- Joins the lid of a robotic mower to a steel bracket, and lets it swing through 90°.
- Lid: two plastic lugs, each about 3.7 mm thick, outer faces 57.7 mm apart, with 3.96 mm holes.
- Bracket: two ears, 2 mm thick, just inside the lugs; their middles are 23.9 mm from the centre, the lugs' middles 27.
- Ear holes: 4.15 mm.
- When the open lid is pushed, the pin carries 100 N, half at each side.
- Opened by hand a few times a week, in rain and dust, never oiled.
- Pressed in from one side at assembly.
- 20,000 a year.

The pin should turn with the lid, so that steel runs in the steel ears and the softer plastic holes do not wear. At 4 mm it is tight in the 3.96 mm lugs and free in the 4.15 mm ears. A knurl under the head grips the first lug and holds the pin endways too, so that no clip is needed. A smooth shank would be only 0.04 mm tight, in plastic that relaxes, so the pin could come to turn in the lugs or work its way out. The knurl is straight, 4.2 mm across the ridges, on the first 3 mm under the head; it bites 0.12 mm into the lug all round and ends 1 mm short of the ear. It is rolled into the 4 mm wire: the grooves sink as the 24 ridges rise, and leave room for the plastic that the ridges push aside.

Lug and ear are only 3.1 mm apart, so bending is small: 50 N x 3.1 mm / 6.28 mm³ = 25 MPa.

The shank is 59 mm long. Its last 0.8 mm tapers to find the holes, and the full diameter still passes right through the second lug. The head, 7 mm across and 1.5 mm thick, sets the depth.

It is headed from stainless wire, because the place is wet and nobody will oil it.

The model, in build123d:

```python
"""Hinge pin. Its head bears on z = 0; a knurl under it grips the lid's lug."""

import math
from build123d import *

def outline(corners, z=0, inset=0):
    """A closed wire through corners (x, y, radius), drawn in by inset."""
    pts = [Vector(c[0], c[1], z) for c in corners]
    hand = math.copysign(1, sum(a.cross(b).Z for a, b in zip(pts, pts[1:] + pts[:1])))
    runs = []
    for k, (p, corner) in enumerate(zip(pts, corners)):
        a, b = (p - pts[k - 1]).normalized(), (pts[(k + 1) % len(pts)] - p).normalized()
        p += Vector(0, 0, hand).cross(a + b) * (inset / (1 + a.dot(b)))
        if len(corner) < 3 or not corner[2]:
            runs.append([p])
            continue
        r, half = max(corner[2] - inset * math.copysign(1, a.cross(b).Z * hand), 0.3), math.acos(a.dot(b)) / 2
        runs.append([p - a * (r * math.tan(half)), p + (b - a).normalized() * (r / math.cos(half) - r), p + b * (r * math.tan(half))])
    edges = []
    for run, following in zip(runs, runs[1:] + runs[:1]):
        edges += [Edge.make_three_point_arc(*run)] if len(run) == 3 else []
        edges.append(Edge.make_line(run[-1], following[0]))
    return Wire(edges)


def turned(profile, centre=(0, 0), at=Plane.XY):
    """A profile of (radius, z, corner radius) revolved about an upright axis."""
    return at.location * Pos(*centre) * Solid.revolve(Plane.XZ * Face(outline(profile)), 360, Axis.Z)


HINGE_D = 4
HINGE_PIN_LONG, HINGE_HEAD = 59, (7, 1.5)
KNURL_D, KNURL_LONG = 4.2, 3  # across the ridges, and how far they reach below the head
KNURL_RIDGES, KNURL_DEEP = 24, 0.23  # the grooves displace what the ridges gain


def hinge_pin_profile():
    r, (head, thick) = HINGE_D / 2, HINGE_HEAD
    return [(0, -HINGE_PIN_LONG), (r - 0.5, -HINGE_PIN_LONG), (r, 0.8 - HINGE_PIN_LONG), (r, -KNURL_LONG), (KNURL_D / 2, 0.3 - KNURL_LONG), (KNURL_D / 2, 0), (head / 2, 0), (head / 2, thick - 0.3), (head / 2 - 0.3, thick), (0, thick)]


with BuildPart() as pin:
    add(turned(hinge_pin_profile()))
    with BuildSketch(Plane.XY.offset(-KNURL_LONG)):  # grooves of the knurl
        with PolarLocations(KNURL_D / 2 - KNURL_DEEP, KNURL_RIDGES):
            reach = KNURL_DEEP + 0.03
            Polygon((0, 0), (reach, -reach), (reach, reach), align=None)
    extrude(amount=KNURL_LONG, mode=Mode.SUBTRACT)

result = pin.part
```
